This panel closes the front of a surveying instrument and carries its small display, three keys and the outlet of its downward sight. It sits in a frame recess 94.6 x 60.1 mm. Positions are (x, height) from the middle of the recess's lower edge, and depths are forward of its floor.

- Frame: 2.5 mm holes at (±42, 20.8) and (±42, 52.8), for screws from inside.
- Foam gasket: 2.5 mm thick, to be pressed to 1.6.
- Display: view 32 x 21.5 mm centred on (13.5, 39), front at 4.2 mm.
- Its board: face at 1.1 mm, screws at (-10.5, 23.8), (-10.5, 50.3) and (31.5, 23.1).
- Rubber keys: 9.8 x 7 mm, at x = 1.5, 13.8 and 26.1, height 15.1.
- Sight tube: 12 mm, leaving at (-28.5, 44.8), 11.3 mm forward, 22 degrees off straight ahead toward -x; its collar seals on the panel.

IP65, -20 to +50 deg C, 2,500 a year.

Display, keys and screws all face straight forward, so one moulding can form them in a plain two-part tool. It is ASA, which stands sunlight, with 2 mm walls.

The face leans back 5 degrees, from 10.2 mm proud of the gasket at the bottom to 5 at the top. The display rests behind a 1.2 mm lip, and the key holes have 0.25 mm of play all round.

Only the sight tube breaks the pattern. A round boss gives its collar a flat face square to the tube, but a hole at 22 degrees would need a slide. So the 12.5 mm hole is drilled in a jig after moulding.

Four bosses take thread-forming screws from inside, which leaves no heads outside to seal. Each ends in a spigot 3.8 mm across and 1.6 long that passes through the gasket. The screws pull the spigots hard onto the frame, and the foam is squeezed to 1.6 however firmly they are driven.

The pilot holes for these screws are 6 mm deep. At 7 mm they would leave only 0.2 mm of the face over the upper two: too thin to mould soundly or to keep water out. At 6 mm they leave 1.2 mm, and an 8 mm screw through the frame's 2.6 mm wall reaches only 5.4 mm in.

The part in CadQuery (millimetres):

```python
"""Front panel. x is as in the brief, z is the brief's height + 73.2, and forward is -y, with the recess's floor at y = -59.2."""

import math
import cadquery as cq

DRAFT = 1.0
WALL = 2.0  # mouldings
FOAM_GAP = 1.6
Y = cq.Vector(0, 1, 0)


def lean(length, angle=DRAFT):
    return length * math.tan(math.radians(angle))


def outline(height, sides, inset=0.0):
    """A rounded rectangle (x0, x1, z0, z1, radius) at y = -height. inset moves all sides inward, or the bottom, right, top and left by their own amounts."""
    x0, x1, z0, z1, radius = sides
    bottom, right, top, left = inset if isinstance(inset, tuple) else (inset,) * 4
    x0, x1, z0, z1 = x0 + left, x1 - right, z0 + bottom, z1 - top
    a = radius - (left + bottom) / 2
    b = radius - (bottom + right) / 2
    c = radius - (right + top) / 2
    d = radius - (top + left) / 2
    return (
        cq.Workplane("XZ", origin=(0, -height, 0))
        .moveTo(x0 + a, z0)
        .lineTo(x1 - b, z0)
        .tangentArcPoint((x1, z0 + b), relative=False)
        .lineTo(x1, z1 - c)
        .tangentArcPoint((x1 - c, z1), relative=False)
        .lineTo(x0 + d, z1)
        .tangentArcPoint((x0, z1 - d), relative=False)
        .lineTo(x0, z0 + a)
        .tangentArcPoint((x0 + a, z0), relative=False)
        .close()
    )


def lofted(sides, levels):
    """A solid through one outline at several levels (height, inset)."""
    wires = [outline(height, sides, inset).val() for height, inset in levels]
    return cq.Workplane(obj=cq.Solid.makeLoft(wires, True))


def peg(at, along, d, length, angle=DRAFT):
    """A boss or core pin, d across at its root."""
    return cq.Workplane(obj=cq.Solid.makeCone(d / 2, d / 2 - lean(length, angle), length, cq.Vector(*at), along))


LID_TURN = -22
PLUMMET_Z, PLUMMET_D, PLUMMET_SEAT = 118, 12, 76
PANEL_FLOOR = -59.2
PANEL_LAND, PANEL_SIDE = PANEL_FLOOR - FOAM_GAP, (-47, 47, 73.5, 133, 5)
PANEL_SCREWS = [(x, z) for z in (94, 126) for x in (-42, 42)]
PANEL_SPIGOT = 3.8
PANEL_TILT = math.radians(5)
PANEL_FACE = cq.Plane(origin=(0, -71, 73.5), xDir=(1, 0, 0), normal=(0, -math.cos(PANEL_TILT), math.sin(PANEL_TILT)))
SCREEN, SCREEN_Y = (-2.5, 29.5, 101.5, 123, 1), -64.6
KEYS, KEY_SIZE = [(x, 88.3) for x in (1.5, 13.8, 26.1)], (9.8, 7, 1.5)
DISPLAY_BOARD_Y = -60.3
DISPLAY_SCREWS = [(-10.5, 97), (-10.5, 123.5), (31.5, 96.3)]
PLUMMET_WAY = cq.Vector(math.cos(math.radians(LID_TURN - 90)), math.sin(math.radians(LID_TURN - 90)), 0)
PLUMMET_AT = PLUMMET_WAY * PLUMMET_SEAT + cq.Vector(0, 0, PLUMMET_Z)
PLUMMET_FACE = cq.Plane(origin=PLUMMET_AT, xDir=(0, 0, 1), normal=PLUMMET_WAY)


def behind(plane, offset=0.0):
    return cq.Workplane(plane).workplane(offset=offset).rect(400, 400).extrude(-60)


def panel_body(inset=0.0):
    start, end = -PANEL_LAND - inset, 75
    body = lofted(PANEL_SIDE, [(start, inset), (end, inset + lean(end - start, 6))])
    return body.intersect(behind(PANEL_FACE, -inset))


def plummet_boss(inset=0.0):
    root = -63.5 if inset else -65.3
    cone = peg((PLUMMET_AT.x, root, PLUMMET_Z), -Y, 25.5 - 2 * inset, 14, 3)
    return cone.intersect(behind(PLUMMET_FACE, -inset))


panel = panel_body().faces("<Y").edges().fillet(1.5)
panel = panel.cut(panel_body(WALL))
panel = panel.union(plummet_boss().cut(behind(PANEL_FACE, -1.5)))
panel = panel.cut(plummet_boss(WALL))

# screen
panel = panel.union(lofted(SCREEN, [(-SCREEN_Y - 1.2, -3), (67.6, -7)]).intersect(behind(PANEL_FACE, -1)))
panel = panel.cut(lofted(SCREEN, [(-SCREEN_Y, 0), (70, (-3.4, -9, -7, -8))]))
panel = panel.cut(outline(60, SCREEN, 0.02).extrude(6))

# keys
width, height, radius = KEY_SIZE
for x, z in KEYS:
    key = (x - width / 2, x + width / 2, z - height / 2, z + height / 2, radius)
    panel = panel.cut(outline(64, key, -0.25).extrude(9))

# screw bosses
for spots, seat, spigot, depth in ((PANEL_SCREWS, PANEL_LAND, FOAM_GAP, 6), (DISPLAY_SCREWS, DISPLAY_BOARD_Y, 0, 5.4)):  # 6 leaves 1.2 of the face over the upper panel screws
    for x, z in spots:
        panel = panel.union(peg((x, seat, z), -Y, 4.6, 12, -DRAFT).intersect(behind(PANEL_FACE, -1)))
        if spigot:
            panel = panel.union(peg((x, seat, z), Y, PANEL_SPIGOT, spigot))
        panel = panel.cut(peg((x, seat + spigot, z), -Y, 1.8, depth, 0.6))

# plummet hole: depth is that of the full diameter, the point lies beyond it
r, depth = (PLUMMET_D + 0.5) / 2, WALL + 0.3
plummet_hole = (
    cq.Workplane(cq.Plane(origin=PLUMMET_AT, xDir=PLUMMET_WAY * -1, normal=(0, 0, 1)))
    .polyline([(-0.2, 0), (-0.2, r), (depth, r), (depth + r / math.tan(math.radians(59)), 0)])
    .close()
    .revolve(360, (0, 0, 0), (1, 0, 0))
)

result = panel.cut(plummet_hole)
```
